The dry case of a pool robot's motors and board needs a lid that also holds the pump motor upright, 2.5 m under chlorinated water; 30,000 a year. Measured from the pump's axis and the case's sealing face, the case reaches 122 mm to each side, 82 forward and 41 back, with a 3 mm O-ring in its rim and twelve screw bosses outside it. The motor is 63 mm across and 95 long, its front face 84 mm up, with a 25 mm pilot, an 8 mm shaft for an 8 × 19 × 7 seal, and threads only in its rear face. Its 68 mm impeller starts 111 mm up and clears its duct, whose foot is 109 mm up, by 1.7 mm; fingers must not reach it through gaps over 8 mm. Board plugs stand 3 mm above the sealing face, 67 mm forward, with leads over them, and an M16 cord gland enters 62 mm to the left, seen from the front, and 30 forward.

Water presses on the lid with 25 kPa, about 620 N over the case's opening. That asks for stiffness, and pool water for a material that doesn't corrode, so it is glass-filled polypropylene, injection moulded.

The plate is 3.5 mm thick with 8 mm ribs. A tower with 3 mm walls encloses the motor. A ring in its roof centres the pilot, and the seal's seat lies on the same axis. The motor hangs from two bosses inside, by a strap on its rear face, so no mounting screw passes the wet wall.

A dome ahead of the tower makes room for the plugs and leads. It also interrupts the plate, and a tower that tilts would lean the impeller across its 1.7 mm gap. Two 2.6 mm gussets therefore run over the dome and up the tower.

Twenty-four vanes stand round the seal under the impeller. They guide the water in and keep fingers out. Their gaps narrow from 7.5 mm at most at the outer ends to under 5.5 mm at the inner ones, so an 8 mm finger can't enter between them. Twenty vanes would leave 9 mm at the outer ends and under 7 mm at the inner ones. That stops a finger that comes in level, but one that slants up from beside the tower would pass between the outer ends and over the vanes' tops to the blades.

CAD program (CadQuery, mm):

```python
"""Motor case lid, in the robot's coordinates: the pump's axis stands at x = 0, y = 114, the case's sealing face lies at z = 136, forward is -y and left, seen from the front, is -x."""

import math
import cadquery as cq

UP, DOWN = (0, 0, 1), (0, 0, -1)
SIDES = (1, -1)
DRAFT = 0.6  # ribs, gussets and vanes
WALL_DRAFT = 1
WALL = 3  # tower, dome and motor case
WALL_COVE = 1.5
MID = dict(d=3.5, length=13, pilot=2.8, clear=3.9, boss=7.4)
RIB = 1.8
PUMP_Y = 114
DUCT_Z = 245
CASE_OUTLINE, CASE_R = [(122, 32), (122, 100), (36, 155)], 12
CASE_Z = 136
FLANGE_W = 11
CASE_LID_T = 3.5
CASE_SCREWS = [(s * x, y) for s in SIDES for x, y in ((25, 25), (75, 25), (123.5, 30.5), (129, 96), (88, 130), (28, 162))]
DOME = (54, 37, 73, 153)  # over the board's plugs: half width, front, rear, top
SHAFT_D = 8
SEAL_D, SEAL_W, SEAL_BOSS_D = 19, 7, 25  # shaft seal 8 x 19 x 7, DIN 3760
PUMP_Z = 220
PUMP_D = 63
PUMP_L = 95
PUMP_PILOT = 25
TOWER_ROOF = (2.2, 6.2)  # under and over, from the motor's face
BRACE_X, BRACE_T, BRACE_END_Y, BRACE_Z = 20, 2.6, 86, 190  # the two gussets from the dome to the tower
STRAP_X = 42
VANES, VANE_R = 24, (27, 35)  # gaps of 7.5 at most
GLAND_AT, GLAND_THREAD = (-62, 84), 16  # M16 x 1.5
WASHER_D = 20
WASHER_SEAT = 1


def slope(degrees):
    return math.tan(math.radians(degrees))


def cone(at, way, d, length, draft):
    """A boss or a core pin, d across at its foot, that narrows along its way."""
    return cq.Workplane(obj=cq.Solid.makeCone(d / 2, d / 2 - length * slope(draft), length, cq.Vector(*at), cq.Vector(*way)))


def pad(xs, ys, zs, r=0, draft=DRAFT):
    """A rib, pad or pocket that has these sizes at the first z and narrows toward the second."""
    lean, (x0, x1), (y0, y1) = abs(zs[1] - zs[0]) * slope(draft), sorted(xs), sorted(ys)
    foot = cq.Sketch().rect(x1 - x0, y1 - y0)
    end = cq.Sketch().rect(x1 - x0 - 2 * lean, y1 - y0 - 2 * lean)
    if r:
        foot = foot.vertices().fillet(r).reset()
        end = end.vertices().fillet(r - lean).reset()
    return (
        cq.Workplane("XY", origin=((x0 + x1) / 2, (y0 + y1) / 2, zs[0]))
        .placeSketch(foot, end.moved(cq.Location(cq.Vector(0, 0, zs[1] - zs[0]))))
        .loft(ruled=True)
    )


def around(middle, size):
    return middle - size / 2, middle + size / 2


def turned(*points):
    """A polygon of (r, z) points, revolved about z."""
    return cq.Workplane("XZ").polyline(points).close().revolve(360, (0, 0, 0), (0, 1, 0))


def sharp_edges(body):
    """The edges along which two faces meet in an inside corner."""
    shape = body.val()

    def inside(edge):
        faces = edge.ancestors(shape, "Face").Faces()
        if len(faces) != 2:
            return False
        middle = edge.positionAt(0.5)
        a, b = [face.normalAt(middle) for face in faces]
        # off one face and into the other: there is material only in an inside corner
        return a.cross(b).Length > 0.5 and shape.isInside(middle + (a - b) * 0.01)

    return body.edges().filter(inside)


def case_slab(grow, zs, draft=WALL_DRAFT):
    outline = CASE_OUTLINE + [(-x, y) for x, y in CASE_OUTLINE[::-1]]
    return (
        cq.Workplane("XY", origin=(0, 0, zs[0]))
        .polyline(outline)
        .close()
        .offset2D(-CASE_R)
        .offset2D(CASE_R + grow)
        .extrude(zs[1] - zs[0], taper=draft)
    )


def seal_seat(z, bore):
    """The seat of a shaft seal, from its shoulder at z outward, and the bore behind it."""
    top = z + SEAL_W
    return turned((0, z - 5), (bore / 2, z - 5), (bore / 2, z), (SEAL_D / 2, z), (SEAL_D / 2, top - 0.8), (SEAL_D / 2 + 0.5, top), (SEAL_D / 2 + 0.5, top + 1), (0, top + 1))


PUMP = (0, PUMP_Y, PUMP_Z)
STRAP_SEATS = [(s * STRAP_X, PUMP_Y, PUMP_Z - PUMP_L) for s in SIDES]


def tower_brace(x):
    """It bridges the dome, so that the water's pressure doesn't tilt the tower and lean the impeller into its duct."""
    foot, toe = CASE_Z + CASE_LID_T, DOME[1] + WALL + WALL_COVE + 1
    outline = [(toe, foot), (BRACE_END_Y, foot), (BRACE_END_Y, BRACE_Z), (toe, DOME[3])]
    brace = cq.Workplane("YZ", origin=(x, 0, 0)).polyline(outline).close().extrude(BRACE_T, both=True)
    return brace.intersect(pad(around(x, BRACE_T), (0, PUMP_Y), (foot, BRACE_Z)))


def make_motor_lid():
    top, bore, (roof, crown) = CASE_Z + CASE_LID_T, PUMP_D + 2, TOWER_ROOF
    half, front, rear, dome = DOME

    part = (
        case_slab(FLANGE_W, (CASE_Z, top))
        .union(cone((0, 0, crown), DOWN, bore + 2 * WALL, PUMP_Z + crown - top, -WALL_DRAFT).translate(PUMP))
        .union(cone((0, 0, crown), UP, SEAL_BOSS_D, SEAL_W - 1, WALL_DRAFT).translate(PUMP))
        .union(pad((-half, half), (front, rear), (top, dome), 8, 2).edges(">Z").fillet(WALL + WALL_COVE))
    )
    for s in SIDES:
        part = part.union(tower_brace(s * BRACE_X))
    part = sharp_edges(part).fillet(WALL_COVE)

    part = part.union(case_slab(-WALL - 0.3, (CASE_Z, CASE_Z - 2.5), 5).cut(case_slab(-WALL - 2.3, (CASE_Z - 3, CASE_Z + 1), 5)))  # pilot
    part = part.union(pad(around(0, 224), around(56, RIB + 0.4), (top, top + 8)))  # against 2.5 m of water
    for s in SIDES:
        part = part.union(pad(around(s * 92, RIB + 0.4), (56, 112), (top, top + 8)))
    for at in STRAP_SEATS:
        part = part.union(cone(at, UP, MID["boss"], CASE_Z - at[2], -WALL_DRAFT))

    # these guide the water into the duct and keep fingers from the impeller
    vane = pad(VANE_R, around(0, RIB + 0.2), (PUMP_Z + crown, DUCT_Z - 1.5))
    vanes = cq.Workplane("XY")
    for i in range(VANES):
        vanes.add(vane.rotate((0, 0, 0), (0, 0, 1), (i + 0.5) * 360 / VANES).translate((0, PUMP_Y, 0)))
    part = part.union(vanes)

    motor_room = cone((0, 0, roof), DOWN, bore, PUMP_Z + roof - CASE_Z + 0.1, -WALL_DRAFT).translate(PUMP)
    plug_room = pad((WALL - half, half - WALL), (front + WALL, rear - WALL), (CASE_Z, dome - WALL), 5, 2)
    part = part.cut(motor_room.edges(">Z").fillet(WALL_COVE)).cut(plug_room.edges(">Z").fillet(WALL_COVE))

    part = part.union(cone((0, 0, roof), DOWN, PUMP_PILOT + 5, roof - 0.4, WALL_DRAFT).translate(PUMP))  # this ring centres the motor's pilot
    pilot_seat = turned((0, 0), (PUMP_PILOT / 2 + 0.7, 0), (PUMP_PILOT / 2 + 0.05, 0.8), (PUMP_PILOT / 2 + 0.05, roof), (0, roof))
    part = part.cut(pilot_seat.translate(PUMP)).cut(seal_seat(crown - 1, SHAFT_D + 4).translate(PUMP))

    gland = cq.Workplane("XY", origin=(*GLAND_AT, CASE_Z)).circle((GLAND_THREAD + 0.2) / 2).extrude(CASE_LID_T)
    washer = cq.Workplane("XY", origin=(*GLAND_AT, top)).circle((WASHER_D + 3) / 2).extrude(-WASHER_SEAT)
    straps = (
        cq.Workplane("XY", origin=(0, 0, PUMP_Z - PUMP_L))
        .pushPoints([at[:2] for at in STRAP_SEATS])
        .circle(MID["pilot"] / 2)
        .extrude(MID["length"] - 1.5)
    )
    screws = cq.Workplane("XY", origin=(0, 0, CASE_Z)).pushPoints(CASE_SCREWS).circle(MID["clear"] / 2).extrude(CASE_LID_T)
    return part.cut(gland).cut(washer).cut(straps).cut(screws)


result = make_motor_lid()
```
